200,000 times a year, a toy truck's right cab door needs a dark side window that also covers an opening through the door's wall. The door is flat; in its plane, from a datum near its rear edge (u forward, v up), the opening has its corners at (3.5, 1.4), (7.5, -0.6), (10.5, 5.4) and (6.5, 7.4). The window must stay inside a raised pillar that ends at u 0.5, a raised belt whose top runs from v -0.6 at u 3.6 down to (6.8, -4.8) and on to about (14, -5.9), a front corner at (18.1, 1.1), and a top edge at v 10.4 that rounds down toward that corner at about 14 mm; children's fingers will rub its edges.

A flat door needs no forming, so this is 0.3 mm black self-adhesive PET film, cut on a steel-rule die. The film is stiff enough to span the opening, which is only about 4.5 x 6.7 mm.

The outline follows the edges around it at roughly 0.3 to 1.4 mm, except along the door's top curve, where only about 0.15 mm is left. The wider gap takes up a child's placing error, and keeps the film from riding up on the belt or pillar, where it would never stick. The top curve has no such room: a film placed 0.3 mm too far up or forward hangs over the door's edge there, where a finger can peel it. Before the die is made, the top corner must move from (11.1, 10) to (10.8, 10) and its radius grow from 12 to 13 mm, which leaves about 0.35 mm. The window comes out about 16.5 mm long and 15.3 mm high.

The front and lower front corners are rounded, and the top corner has a large radius, 12 mm as drawn and 13 mm once changed, that follows the door's own curve; sharp tips are where a fingernail starts to peel a film.

The weak place is the inner corner above the belt's step. There only about 0.6 mm of film is left to stick between the opening and the edge.

The part in build123d (millimetres):

```python
"""Right window."""

import math
from build123d import *

RIGHT = -1
DOOR_X = 93.5
FILM = 0.3
SIDE_FILM = [(94.4, 30), (98.4, 30), (100.6, 26.2, 1), (107.6, 24.6, 0.6), (111.2, 31, 1.5), (104.6, 40, 12), (95.8, 40), (94.4, 38.4)]


def outline(corners, inset=0.0):
    """A flat face through the corners, with their radii, moved inward by inset."""
    area = sum(p[0] * q[1] - p[1] * q[0] for p, q in zip(corners, [*corners[1:], corners[0]]))
    corners = list(corners if area > 0 else corners[::-1])
    spots, ends = [Vector(c[0], c[1]) for c in corners], []
    for k, corner in enumerate(corners):
        before, after = (spots[k] - spots[k - 1]).normalized(), (spots[(k + 1) % len(spots)] - spots[k]).normalized()
        turn = math.atan2(before.cross(after).Z, before.dot(after))
        inward = Vector(0, 0, 1).cross(before + after).normalized()
        tip = spots[k] + inward * inset / math.cos(turn / 2)
        if len(corner) == 2:
            ends.append((tip,))
            continue
        radius = max(corner[2] - math.copysign(1, turn) * inset, 0.15)
        run, rise = radius * math.tan(abs(turn) / 2), math.copysign(radius / math.cos(turn / 2) - radius, turn)
        ends.append((tip - before * run, tip + inward * rise, tip + after * run))
    edges = []
    for here, there in zip(ends, [*ends[1:], ends[0]]):
        if len(here) == 3:
            edges.append(Edge.make_three_point_arc(*here))
        edges.append(Edge.make_line(here[-1], there[0]))
    return Face(Wire(edges))


def side_film_outline(hand):
    return [(hand * (DOOR_X - x), z - SIDE_FILM[0][1], *radius) for x, z, *radius in SIDE_FILM]


hand = RIGHT

with BuildPart() as part:
    extrude(outline(side_film_outline(hand)), FILM)

result = part.part
```
